A hydraulic cylinder lifts the forks of a driverless pallet truck. Its lower eye, 20 mm wide, turns on a 20 mm pin that lies across the truck. Design the lug that holds this pin. One stands on each side of the eye, 22 mm apart.

Measured from the pin's axis:
- the frame's upright steel wall is 36 mm ahead;
- the top of a 60 mm square steel tube with edges rounded to 10 mm, which runs along that wall, is 30 mm below;
- the cylinder's barrel, 62 mm in diameter, begins 32 mm above.

The pin has a 40 mm flange that lies on one lug's outer face. An M5 screw through it, 15 mm from the axis toward the wall, keeps the pin in. The cylinder presses down with up to 21.6 kN, shared by the two lugs. Wall and tube are mild steel. Use is indoors and dry. We need 400 a year.

Each lug takes 10.8 kN, straight down toward the tube. I cut it from 8 mm S235 plate, which welds readily to the wall and the tube. The bore's lead-ins leave 7 mm of that to bear on the pin, at 10,800/(20 × 7) = 77 MPa, which mild steel carries easily.

The plate fills the corner between wall and tube, so it can be welded along both edges; on the tube the weld takes the 40 mm of flat between the rounded edges. Below the bore 20 mm of metal lead the force into the tube. Above and behind it 12 mm are enough, since nothing pulls that way. The top ends 22 above the axis, 10 short of the barrel, and its free corner is rounded to 20.

Welding would pull two finished bores out of line. So each lug is only pilot drilled at first, and both are reamed to 20 together afterwards, with a 0.5 lead-in for the pin. Both have the hole for the M5 screw, so one piece serves either side.

CAD program (FreeCAD, mm):

```python
"""Foot lug."""

import FreeCAD as App
import Part
from FreeCAD import Vector
from math import cos, radians, sin

WALL_Y = 335
WALL_T = 4
WALL_BACK = WALL_Y + WALL_T
LUG_T = 8
BEAM = 60
BEAM_Z = 275
RAM_FOOT = (375, 365)
PIN_D = 20
LEAD = 0.5
KEEPER_R = 15
RIGHT = Vector(1, 0, 0)


def polar(r, angle, about=(0, 0)):
    return about[0] + r * cos(radians(angle)), about[1] + r * sin(radians(angle))


def drill(shape, point, way, d, depth):
    """A hole that enters at the point and goes along way."""
    return shape.cut(Part.makeCylinder(d / 2, depth, point, way))


def bore(shape, point, way, d, depth):
    """A reamed hole with a lead-in at both mouths."""
    shape = drill(shape, point, way, d, depth)
    shape = shape.cut(Part.makeCone(d / 2 + LEAD, d / 2, LEAD, point, way))
    return shape.cut(Part.makeCone(d / 2, d / 2 + LEAD, LEAD, point + way * (depth - LEAD), way))


def pin_seat(shape, y, z, keeper=0):
    """A link pin's bore in a lug, and the M5 hole of its keeper screw at that angle."""
    shape = bore(shape, Vector(0, y, z), RIGHT, PIN_D, LUG_T)
    return drill(shape, Vector(0, *polar(KEEPER_R, keeper, (y, z))), RIGHT, 5, LUG_T)


def make_foot_lug():
    """A pair holds the cylinder's foot. Drawn in the truck's coordinates: the pin's axis runs along x at y = 375, z = 365; the wall lies toward -y, and z points up."""
    y, z = RAM_FOOT
    r = 20
    centre = (y + 22 - r, z + 22 - r)
    start = Vector(0, y + 22, centre[1])
    end = Vector(0, centre[0], z + 22)
    sides = Part.makePolygon([
        end,
        Vector(0, WALL_BACK, z + 22),
        Vector(0, WALL_BACK, BEAM_Z + BEAM),
        Vector(0, y + 22, BEAM_Z + BEAM),
        start,
    ])
    corner = Part.Arc(start, Vector(0, *polar(r, 45, centre)), end).toShape()
    lug = Part.Face(Part.Wire(sides.Edges + [corner])).extrude(RIGHT * LUG_T)
    return pin_seat(lug, y, z, 180)


result = make_foot_lug()
Part.show(result)
```
